Filtered air at 20.7 MPa, limited by a relief valve to 22.8 MPa, has to get from the outlet of an upright filter to a port beside its foot. Both ends are compression fittings for 1/4 inch (6.35 mm) tube. Take the floor of the first socket as the datum; it opens horizontally, along x. The second socket's floor is at x = 30 mm, 108 mm lower, and opens upward. Each fitting covers 14 mm of tube, which must be straight. The filter's body ends at x = 6 and a pilot regulator starts at x = 46. The flow is small, for a pilot and a hand vent. One is needed a year.

The two sockets are at right angles in one plane, so a single bend joins them. The short leg decides its radius. It is 30 mm to the corner, and a 12 mm centreline radius leaves 18 mm straight, 4 mm more than the fitting covers. At 16 mm there would be nothing to spare. The long leg keeps 96 mm.

I use 304 stainless tube with a 0.9 mm wall. At 22.8 MPa the hoop stress at its 4.55 mm bore is about 71 MPa, which leaves room for the thinning on the outside of the bend. The upright leg stands at x = 30, clear of filter and regulator. It is bent by hand on a former and cut to length.

The part in CadQuery (millimetres):

```python
"""Gallery tube. From the filter's clean side down to the gallery. The floor of the first socket is at x = 120, z = 0 here."""

import cadquery as cq

INCH = 25.4
SMALL_TUBE = INCH / 4
SMALL_WALL = 0.9
SKIN_T, CORE_T = 0.5, 15
DECK_T = CORE_T + 2 * SKIN_T
BELLY = 148
FLOOR = BELLY + DECK_T
TANK_Z = 473
SERVICE_TOP = 191
FILTER_AT = 110
GALLERY_AT = 150
VENT_R = 12

SMALL_SOCKET = 10
r = VENT_R
outside = SMALL_TUBE
bore = SMALL_TUBE - 2 * SMALL_WALL

middle = (
    cq.Workplane("XZ")
    .moveTo(FILTER_AT + SMALL_SOCKET, 0)
    .lineTo(GALLERY_AT - r, 0)
    .tangentArcPoint((r, -r))
    .lineTo(GALLERY_AT, FLOOR + SERVICE_TOP + SMALL_SOCKET - TANK_Z)
)

tube = (
    cq.Workplane("YZ", origin=(FILTER_AT + SMALL_SOCKET, 0, 0))
    .circle(outside / 2)
    .circle(bore / 2)
    .sweep(middle)
)

result = tube
```
